A tractor's steering cylinder lies behind and below the front axle, parallel to it, and two of these parts hold it, one at each end of the axle's middle; 400 are needed a year. From the axle's centre line (x to the rear, y up, in mm), the cylinder's axis is at (170, −143); its barrel is 75 across and has M12 threads at (205.4, −100.9) and (134.6, −185.1). The axle's flange offers M12 bolts at (121, −50.1) and (50.1, −121), and its neck, 228 across at the root, passes through the same plane. Flange and cylinder lugs end in one plane. The cylinder pushes along its axis with up to 30 kN, shared by both parts, amid mud and stones.

Flange and lugs lie in one plane, so the part can be a flat plate, and the same piece fits either side. The load comes at right angles to it and bends it.

Each plate takes 15 kN, and the cylinder's bolts lie about 100 mm beyond the axle's: 1.5 kN m. At the axle's bolts some 125 mm of width is left beside the holes. At 20 mm thickness that gives 180 MPa, which S355 carries with room for shocks. At 12 mm it would be 500 MPa.

An arc of 118 mm radius clears the axle's neck by 4 mm. The barrel passes through a 75.3 mm hole, which also locates it, so the bolts only clamp.

The outline is cut by laser. Through 20 mm of steel a laser keeps a hole only to a few tenths, with some taper, and the barrel has just 0.3 mm of play in all. So the large hole is cut to 73 mm and then bored to 75.3 mm, +0.1/0, in the setting that drills the bolt holes. It is masked for painting: a coat of 0.1 mm on its wall would take 0.2 mm of that play. The four 13.5 mm bolt holes are narrower than the plate is thick, which our laser doesn't cut cleanly, so they are drilled.

The model, in build123d:

```python
"""Cylinder plate."""

import math
from functools import cache
from build123d import *

PAD_CIRCLE = 262
RAM_Y = 170
RAM_Z = -143
RAM_PLATE_T = 20
S355 = "structural steel S355"
BLACK = "#1d1f1e paint"
CLEAR = {3: 3.4, 4: 4.5, 5: 5.5, 6: 6.6, 8: 9, 10: 11, 12: 13.5, 16: 17.5, 20: 22}


def polar(r, angle, centre=(0, 0)):
    return centre[0] + r * math.cos(math.radians(angle)), centre[1] + r * math.sin(math.radians(angle))


def circle_of(count, across, start=0):
    return [polar(across / 2, start + 360 * k / count) for k in range(count)]


def path(corners, closed=False):
    """Lines through corners (x, y) or (x, y, r): r rounds the corner, a negative r chamfers it."""
    spots, edges, start = [Vector(c[0], c[1]) for c in corners], [], None
    for k, here in enumerate(spots):
        r, a, b = corners[k][2] if len(corners[k]) > 2 else 0, here, here
        if r:
            u, v = (spots[k - 1] - here).normalized(), (spots[(k + 1) % len(spots)] - here).normalized()
            half = math.radians(u.get_angle(v)) / 2
            a, b = (here + w * (r / math.tan(half) if r > 0 else -r) for w in (u, v))
        if start is None:
            start = a
        elif (a - last).length > 1e-6:
            edges.append(Edge.make_line(last, a))
        if r > 0:
            edges.append(Edge.make_three_point_arc(a, here + (u + v).normalized() * (r / math.sin(half) - r), b))
        elif r:
            edges.append(Edge.make_line(a, b))
        last = b
    if closed and (start - last).length > 1e-6:
        edges.append(Edge.make_line(last, start))
    return Wire(edges)


def outline(*corners):
    face = Face(path(corners, closed=True))
    return face if face.normal_at().Z > 0 else -face


def disc(d):
    return Face(Wire.make_circle(d / 2))


def level(plane):
    return plane if isinstance(plane, Plane) else Plane.XY.offset(plane)


def holes(plane, spots, d, depth):
    """Holes that go down from a plane (or a height) of the part that is being built."""
    add([level(plane) * Pos(x, y, -depth) * Solid.make_cylinder(d / 2, depth) for x, y in spots], mode=Mode.SUBTRACT)


def pad(face, high, low=0, mode=Mode.ADD, taper=0):
    """Extrudes a face of the XY plane from one height to another."""
    extrude(Pos(0, 0, low) * face, abs(high - low), dir=(0, 0, high - low), taper=taper, mode=mode)


MADE = {}


def made(name, material, finish):
    """Enters the function below as a piece that the shop makes."""
    MADE[name] = material, finish
    return cache


RAM_LUGS = circle_of(2, 110, 50)
RAM_PLATE_BOLTS = [polar(PAD_CIRCLE / 2, a) for a in (-22.5, -67.5)] + [(RAM_Y + x, RAM_Z + y) for x, y in RAM_LUGS]


@made("Cylinder plate", S355, BLACK)
def make_cylinder_plate():  # x to the rear, y up, about the axle
    with BuildPart() as plate:
        pad(outline(polar(116, -10), (RAM_Y + 60, -66, 20), (RAM_Y + 60, RAM_Z - 62, 50), (70, RAM_Z - 62, 30), polar(116, -80)) - disc(236), RAM_PLATE_T)
        holes(RAM_PLATE_T, RAM_PLATE_BOLTS, CLEAR[12], RAM_PLATE_T)
        holes(RAM_PLATE_T, [(RAM_Y, RAM_Z)], 75.3, RAM_PLATE_T)
    return plate.part


result = make_cylinder_plate()
```
